- The pivot barrel from which a floor scrubber's squeegee trails and swings 6 degrees each way.
- It turns on a fixed upright pin of 20 mm between two lugs, whose facing sides are 190 mm apart.
- Two flanged plastic bushes go between barrel and pin. Each is 23 mm outside, reaches 19.5 mm into the barrel, and has a flange 30 mm across and 2 mm thick.
- Two upright plates of the swing arm are welded to it, one on each side, with 32 mm between them.
- The squeegee and its linkage weigh about 240 N, centred some 250 mm behind the pin. Allow double for jolts.
- Splashed with dirty water. 400 a year.

The hanging squeegee tries to tilt the barrel on its pin, so the bushes should be as far apart as the lugs allow. The tube is 184.5 mm long. With two flanges that makes 188.5 mm and leaves 1.5 mm of end play.

Jolts give 2 × 240 × 0.25 = 120 N m. With the bushes' middles 165 mm apart, each takes 120 / 0.165 = 730 N. On 20 × 19.5 mm that is under 2 MPa, light for a plastic bush.

The outside is 32 mm, so the tube just fills the space between the two plates and sets their distance for welding. The wall is then 4.5 mm, thick enough to weld along. The tube is S235, because it welds readily. It is faced to length, and its bore is left 0.5 mm small until the plates are welded on, because the heat pulls it out of round and out of line. Only then is it reamed right through to 23 mm, so that the bushes press in and line up with each other.

The model, in FreeCAD:

```python
"""Swing tube."""

import FreeCAD as App
import Part
from FreeCAD import Vector

SWING_Z = (170, 360)
CHEEK_X = 16


def sleeve(outer, bore, length):
    return Part.makeCylinder(outer / 2, length).cut(Part.makeCylinder(bore / 2, length))


SWING_TUBE = (2 * CHEEK_X, 23, SWING_Z[1] - SWING_Z[0] - 5.5)  # leaves two bush flanges and 1.5 of end play

result = sleeve(*SWING_TUBE)
Part.show(result)
```
